On the rear door of a charger cabinet this housing holds four exhaust fans behind a louvre panel and clamps a wire mesh, with a 528 x 650 x 12 mm filter mat inside; together the fans must move 2600 m³/h, and 500 housings are needed a year. Measured from the middle of the louvres and the mesh's inner face, M5 studs stand at (±120, ±342) mm, and the fans sit at (±125, ±160), each 225 mm square and 80 mm deep, with a 216 mm bore, M5 screws on a 170 mm square and a mass of 2.1 kg. A latch rod swings to within 272 mm of the upright centre line, and a deck's edge near the top stands 61 mm from the mesh.

Fans set close against the mat would blow through only the areas in front of their bores. The box holds them off: it is 48 mm deep, which leaves 33 mm between mat and fan plate for air to spread over the whole louvre field. It also stays 13 mm short of the deck, and its 536 mm width leaves 4 mm to the latch rod.

It is one piece of 3 mm galvanised sheet, punched on a turret press and folded. Feet at top and bottom take the four studs and press on the mesh. Between neighbouring bores at least 34 mm of plate remain.

The fan screws need threads, and 3 mm is short for M5. The punch draws 2 mm collars toward the mat, which makes 5 mm of thread without welded nuts. The galvanised sheet needs no paint inside the door.

CAD program (CadQuery, mm):

```python
"""Fan box."""

import cadquery as cq

STOUT = 3
VENT_W = 536
VENT_H = 656
FAN_BOX_DEEP = 48
VENT_FOOT = 24
BOX_STUDS, VENT_HOLE = [(x, y) for x in (-120, 120) for y in (-342, 342)], 6  # in the louvre panel, behind the door's skin
FAN_HOLES = 170
FAN_BORE = 216
FAN_SPOTS = [(x, y) for x in (-125, 125) for y in (-160, 160)]


def corners(w, h, x=0, y=0):
    return [(x - w / 2, y - h / 2), (x + w / 2, y - h / 2), (x + w / 2, y + h / 2), (x - w / 2, y + h / 2)]


def drill(body, spots, d):
    """Round holes along z, right through the box."""
    return body.cut(cq.Workplane("XY", origin=(0, 0, -1)).pushPoints(spots).circle(d / 2).extrude(FAN_BOX_DEEP + 2))


def collars(body, spots, d, t, z):
    """Plunged and tapped holes in a sheet of thickness t; the collars hang below the sheet's underside at z."""
    high = min(d - t, t)
    rings = cq.Workplane("XY", origin=(0, 0, z - high)).pushPoints(spots).circle((d + t) / 2).extrude(high)
    return drill(body.union(rings), spots, d)


def vent_box(t, deep):
    """A shallow box, open toward the louvres at z = 0, with feet at top and bottom."""
    y, foot = VENT_H / 2 - t, VENT_H / 2 + VENT_FOOT
    length = VENT_W - 4 * t
    back = (
        cq.Workplane("YZ", origin=(-length / 2, 0, 0))
        .polyline([
            (-foot, 0), (-y, 0), (-y, deep - t), (y, deep - t), (y, 0), (foot, 0),
            (foot, t), (y + t, t), (y + t, deep), (-y - t, deep), (-y - t, t), (-foot, t),
        ])
        .close()
        .extrude(length)
    )
    # inside of the bends, then outside; the free edges of the feet stay sharp
    back = back.edges("|X exc (<Z or >Z)").filter(lambda e: abs(e.Center().y) < foot - t).fillet(t)
    back = back.edges("|X and (<Z or >Z)").filter(lambda e: abs(e.Center().y) < foot - t).fillet(2 * t)

    x, length = VENT_W / 2, VENT_H - 4 * t
    sides = (
        cq.Workplane("XZ", origin=(0, length / 2, 0))
        .polyline([
            (x, 0), (x, deep), (-x, deep), (-x, 0),
            (t - x, 0), (t - x, deep - t), (x - t, deep - t), (x - t, 0),
        ])
        .close()
        .extrude(length)
        .edges("|Y exc (<Z or >Z)").fillet(t)
        .edges("|Y and >Z").fillet(2 * t)
    )
    return drill(back.union(sides), BOX_STUDS, VENT_HOLE)


box = vent_box(STOUT, FAN_BOX_DEEP)
box = drill(box, FAN_SPOTS, FAN_BORE)
box = collars(box, [spot for x, y in FAN_SPOTS for spot in corners(FAN_HOLES, FAN_HOLES, x, y)], 5, STOUT, FAN_BOX_DEEP - STOUT)

result = box
```
